Both push buttons of a circuit breaker slide on one cross rod, which also ends their 5 mm of travel and anchors a light return spring at its middle. Measured each way from that middle, a button's inner face is at 16 mm, its two slotted webs lie at 16 to 18.5 and 33 to 36.8 mm with slots 5.2 mm high, and a 3 mm side plate with a 4 mm hole has its inner face at 45.5 mm. The buttons must not drift inward and the rod must stay between the plates; a finger presses each button with up to 50 N, indoors, and 20,000 rods are needed a year.

Everything here can be done with steps in diameter, so the rod needs no clips. I cold extrude it from C10C wire as thick as its collar and zinc plate it.

- **Middle:** a collar 7 mm in diameter and 31.6 mm long keeps the buttons apart, with 0.2 mm of play on each side. The spring hooks round it.
- **Running parts:** 5 mm, for the 5.2 mm slots.
- **Ends:** 3.94 mm journals in the plates' 4 mm holes, standing 1 mm out beyond them. The shoulders at 45.5 mm hold the rod endways once both plates are on.

With both buttons pressed against their stops at 50 N, the bending moment is about 1 N m. On the 5 mm section that makes about 85 MPa, which soft steel takes without hardening.

The part in CadQuery (millimetres):

```python
"""Button rod."""

import cadquery as cq

RUN = 0.06  # a running pin is so much under its hole
PLAY = 0.2  # side play between the collar and each button
INSIDE, OUTSIDE = 45.5, 48.5  # faces of the side plates
ROD_COLLAR = 7
JOURNAL_D = 5
PEG_D = 4
BUTTON_X = (16, 42.5)


journal = cq.Workplane("XY").cylinder(2 * INSIDE, JOURNAL_D / 2)
collar = cq.Workplane("XY").cylinder(2 * (BUTTON_X[0] - PLAY), ROD_COLLAR / 2)

rod = (
    cq.Workplane("XY")
    .cylinder(2 * (OUTSIDE + 1), (PEG_D - RUN) / 2)
    .faces("<Z or >Z")
    .edges()
    .chamfer(0.3)
    .union(journal)
    .union(collar)
)

result = rod
```
